Under an AGV's base plate, one removable piece should carry the upward-looking camera and close the hole through which it is serviced. Datum: the camera's axis, x forward, in mm.

- The base plate has a 54 hole on the axis. A 14 wide slot for the camera's lead runs back from it into a window that begins at x −76 and must stay open.
- M4 threads in the plate: x −69 and 31, y ±31.
- The camera stands on two posts, 7 across flats, with M4 threads at x 0, y ±19. Together they weigh about 0.2 kg.
- Another lid begins at x 47.
- The floor is 28 below the plate, with joints that step up to 5. Nothing may hang more than 5 under the plate, screws included.
- 300 a year.

Camera, posts and lid come down as one unit when four screws are undone, so the lid is also the camera's base. It carries little, and thickness is set by the screws. An M4 countersunk head is 2.5 mm deep, so 3 mm sheet takes it flush, while 2 mm would leave it proud toward the floor.

The outline is 114 × 76 with 7 mm corners, 7 mm outside the four outer screws. It runs from x −76 to 38. At the back it covers the lead's slot right up to the window and leaves the window open; at the front it stays 9 mm from the next lid.

Two more countersunk holes at y ±19 hold the posts. 5052 aluminium needs no paint indoors, and laser cutting and countersinking are the only work.

The part in CadQuery (millimetres):

```python
"""Camera hatch."""

import cadquery as cq

CAMERA_PITCH = 38
HATCH_T = 3
CAMERA_HATCH = (114, 76)
CAMERA_HATCH_X = -19
HATCH_INSET = 7
CLEAR = {3: 3.4, 4: 4.5, 5: 5.5, 6: 6.6, 8: 9, 10: 11, 12: 13}
SIDES = (-1, 1)


def four(pitch, at=(0, 0)):
    return [(at[0] + i * pitch[0] / 2, at[1] + j * pitch[1] / 2) for i in SIDES for j in SIDES]


CAMERA_SCREWS = [(0, side * CAMERA_PITCH / 2) for side in SIDES]
CAMERA_HATCH_SCREWS = four([size - 2 * HATCH_INSET for size in CAMERA_HATCH], (CAMERA_HATCH_X, 0))


def countersunk(d):
    """Clearance hole with the countersink of ISO 10642: hole and head diameters, angle."""
    return CLEAR[d], 2 * 1.12 * d, 90


x = CAMERA_HATCH_X
size = CAMERA_HATCH
screws = CAMERA_HATCH_SCREWS + CAMERA_SCREWS

result = (
    cq.Workplane("XY")
    .center(x, 0)
    .rect(*size)
    .extrude(HATCH_T)
    .edges("|Z")
    .fillet(HATCH_INSET)
    .faces("<Z")
    .workplane(origin=(0, 0, 0))
    .pushPoints(screws)
    .cskHole(*countersunk(4))
)
```
